- Lies on the outside of a robot's cast aluminium arm, where a cable conduit is clamped to the inside of the same 9 mm wall. It takes the screws' heads and spreads their pull.
- Datum: the plate's centre, on the arm's outer face.
- Two M5 threads in the wall, 35 mm either side.
- Two M5 screws, 23 mm either side, pass through the wall in 5.5 mm holes and pull up the clamp block inside.
- All four are button heads, 9.5 mm across, in one line.
- The conduit tugs at the block with every swing of the arm.
- It is in plain view, among spatter and dust.
- Each arm has two such places, so 600 a year.

This is a load spreader, so a flat strip of mild steel is enough. It is cut by laser with its four 5.5 mm holes, tumbled and painted.

I make it 86 × 26 mm with 4 mm corners. The outer holes are then 8 mm from the ends, which leaves 3 mm of plate beyond their heads, and there are 8 mm on each side. The inner holes are 12 mm from the outer ones, so neighbouring heads stand 2.5 mm apart.

At 4 mm it is a stiff bridge over the four screws. The outer pair holds the plate to the casting on its own. The inner pair only has to pull the block up against the wall, and its heads bear on steel instead of aluminium.

CAD program (build123d, mm):

```python
"""Clamp plate."""

import math
from typing import NamedTuple
from build123d import *

STOCK = 3  # on cast faces and bores that are machined
LEAD = 0.5  # lead-in chamfer, and the break on open milled edges
SLIP = 0.04
PITCH = {3: 0.5, 4: 0.7, 5: 0.8, 6: 1, 8: 1.25, 10: 1.5, 12: 1.75, 16: 2}
CLEARANCE = {3: 3.4, 4: 4.5, 5: 5.5, 6: 6.6, 8: 9, 10: 11, 12: 13.5}
CAP_HEAD = {3: (5.5, 2.5), 4: (7, 3), 5: (8.5, 4), 6: (10, 5), 8: (13, 6), 10: (16, 8), 12: (18, 10)}  # ISO 4762: head, key
DOWEL_D, DOWEL_LENGTH = 6, 16
DOWEL_SLOT = (8, DOWEL_D + SLIP, DOWEL_LENGTH / 2 + 0.5)  # for a dowel beside a pilot: length, width and depth
GAUGE = 4  # the blade or pin that drops into an axis' zero marks when they are in line
ARM_WALL = 9
CLAMP_PLATE = (86, 26, 4)


def above(z, x=0, y=0):
    return Plane((x, y, z), x_dir=(1, 0, 0), z_dir=(0, 0, 1))


class Holes(NamedTuple):
    """Holes that enter at a plane. kind: drill (through), spot (flat bottom), ream or tap."""
    plane: Plane
    spots: list
    d: float
    depth: float
    kind: str = "drill"
    pitch: float = 0
    drilled: float = 0  # depth of a tapped hole's core
    countersink: bool = False

    def countersunk(self):
        return self._replace(countersink=True)

    def rims(self):
        return [broken(Plane(self.plane.location * Pos(*spot)), self.d, mouth=True) for spot in self.spots if self.countersink]

    def moved(self, place):
        return self._replace(plane=Plane(place * self.plane.location))

    def from_behind(self):
        """The same through holes, entered at their other end."""
        far_end = self.plane.offset(-self.depth)
        return self._replace(plane=Plane(far_end.origin, far_end.x_dir, -far_end.z_dir), spots=[(x, -y) for x, y in self.spots])


class Bore(NamedTuple):
    """A round seat that enters at a plane; cored: the diameter that is open before it is cut."""
    plane: Plane
    d: float
    depth: float
    cored: float = 0
    fit: bool = True


class Land(NamedTuple):
    """A flat that is milled down to a plane: round, or with a length and a width."""
    plane: Plane
    length: float
    width: float = 0
    cored: float = 0
    stock: float = STOCK
    radius: float = 10.5


class Notch(NamedTuple):
    """A zero mark: a slot for the gauge, along the x of a plane that lies just clear of the metal."""
    plane: Plane
    start: float
    end: float
    depth: float


class Rim(NamedTuple):
    """An open edge of a milled face, which is broken. Seen from the cutter it has the metal on its left; a mouth has it on its right."""
    plane: Plane
    edge: Wire
    mouth: bool = False


class DowelSlot(NamedTuple):
    """It runs along the x of its plane, toward the axis: the pilot centres the joint, and the dowel only sets its angle."""
    plane: Plane
    depth: float
    chamfered: bool

    def moved(self, place):
        return self._replace(plane=Plane(place * self.plane.location))

    def sketch(self):
        with BuildSketch(self.plane) as slot:
            SlotOverall(*DOWEL_SLOT[:2])
        return slot.sketch

    def rims(self):
        return [Rim(self.plane, self.sketch().wire(), True)] if self.chamfered else []


class Bolts(NamedTuple):
    """A set of screws: their heads bear on the plane, and they pass through grip before their thread begins."""
    plane: Plane
    spots: list
    m: int
    length: float
    grip: float

    def moved(self, place):
        return self._replace(plane=Plane(place * self.plane.location))

    def clear(self, sunk=0):
        return Holes(self.plane.offset(sunk), self.spots, CLEARANCE[self.m], self.grip + sunk)

    def sunk(self, depth):
        return Holes(self.plane.offset(depth), self.spots, CAP_HEAD[self.m][0] + 1, depth, "spot")

    def tapped(self, through=0):
        depth = math.ceil(self.length - self.grip + 2 * PITCH[self.m])
        return tapped(self.plane.offset(-self.grip), self.spots, self.m, through or depth, through)

    def places(self):
        return [self.plane.location * Pos(x, y) for x, y in self.spots]


def tapped(plane, spots, m, depth, through=0):
    return Holes(plane, spots, m, depth, "tap", PITCH[m], through or depth + math.ceil(2 * PITCH[m]))


def broken(plane, length, width=0, radius=0, mouth=False):
    """The edge of a face: round, or with a length and a width."""
    with BuildSketch(plane) as face:
        RectangleRounded(length, width, radius) if width else Circle(length / 2)
    return Rim(plane, face.sketch.wire(), mouth)


def machine(*features):
    """Cuts lands, bores, notches, slots and holes from the part that is being built, and breaks its rims."""
    for f in features:
        if isinstance(f, Land):
            with BuildSketch(f.plane) as land:
                RectangleRounded(f.length, f.width, f.radius) if f.width else Circle(f.length / 2)
            extrude(land.sketch, amount=f.stock + 1, dir=f.plane.z_dir, mode=Mode.SUBTRACT)
        elif isinstance(f, Bore):
            r = f.d / 2
            mouth = [(r, -LEAD), (r + LEAD, 0)] if f.fit else [(r, 0)]
            turn([(0, 0), (0, -f.depth), (r, -f.depth), *mouth], f.plane, Mode.SUBTRACT)
        elif isinstance(f, Notch):
            with BuildSketch(f.plane) as mark:
                with Locations(((f.start + f.end) / 2, 0)):
                    SlotCenterToCenter(f.end - f.start, GAUGE)
            extrude(mark.sketch, amount=f.depth, dir=-f.plane.z_dir, mode=Mode.SUBTRACT)
        elif isinstance(f, DowelSlot):
            extrude(f.sketch(), amount=f.depth, dir=-f.plane.z_dir, mode=Mode.SUBTRACT)
            machine(*f.rims())
        elif isinstance(f, Rim):
            outward = (f.edge % 0).cross(f.plane.z_dir) * (-1 if f.mouth else 1)
            across = Plane(f.edge @ 0, x_dir=outward, z_dir=outward.cross(f.plane.z_dir))
            sweep(outline([(-2 * LEAD, LEAD), (LEAD, -2 * LEAD), (LEAD, LEAD)], across), f.edge, transition=Transition.RIGHT, mode=Mode.SUBTRACT)
        else:
            steps = [(f.d, f.depth)]
            if f.drilled > f.depth:
                steps.append((round(f.d - (f.pitch or 0.2), 1), f.drilled))
            for d, depth in steps:
                with BuildSketch(f.plane) as holes:
                    with Locations(*f.spots):
                        Circle(d / 2)
                extrude(holes.sketch, amount=depth, dir=-f.plane.z_dir, mode=Mode.SUBTRACT)
            for rim in f.rims():
                turn([(0, LEAD), (f.d / 2 + 2 * LEAD, LEAD), (0, -f.d / 2 - LEAD)], rim.plane, Mode.SUBTRACT)


def outline(points, plane=Plane.XY):
    """A polygon; a third number rounds that corner."""
    with BuildSketch(plane) as shape:
        with BuildLine():
            Polyline(*[p[:2] for p in points], close=True)
        make_face()
        for p in points:
            if len(p) > 2 and p[2]:
                fillet(shape.vertices().sort_by_distance((p[0], p[1], 0))[0], p[2])
    return shape.sketch


def slab(plane, length, width, radius):
    with BuildSketch(plane) as shape:
        RectangleRounded(length, width, radius)
    return shape.sketch


def turn(profile, plane=Plane.XY, mode=Mode.ADD):
    """Revolves (radius, height) points about the plane's normal."""
    section = Plane(plane.origin, x_dir=plane.x_dir, z_dir=-plane.y_dir)
    revolve(outline(profile, section), axis=Axis(plane.origin, plane.z_dir), mode=mode)


PLATE_BOLTS = Bolts(above(CLAMP_PLATE[2]), [(-35, 0), (35, 0)], 5, 12, CLAMP_PLATE[2])
BLOCK_BOLTS = Bolts(above(CLAMP_PLATE[2]), [(-23, 0), (23, 0)], 5, 20, CLAMP_PLATE[2] + ARM_WALL)

with BuildPart() as plate:
    extrude(slab(Plane.XY, *CLAMP_PLATE[:2], 4), amount=CLAMP_PLATE[2])
    machine(PLATE_BOLTS.clear(), BLOCK_BOLTS.clear())

result = plate.part
```
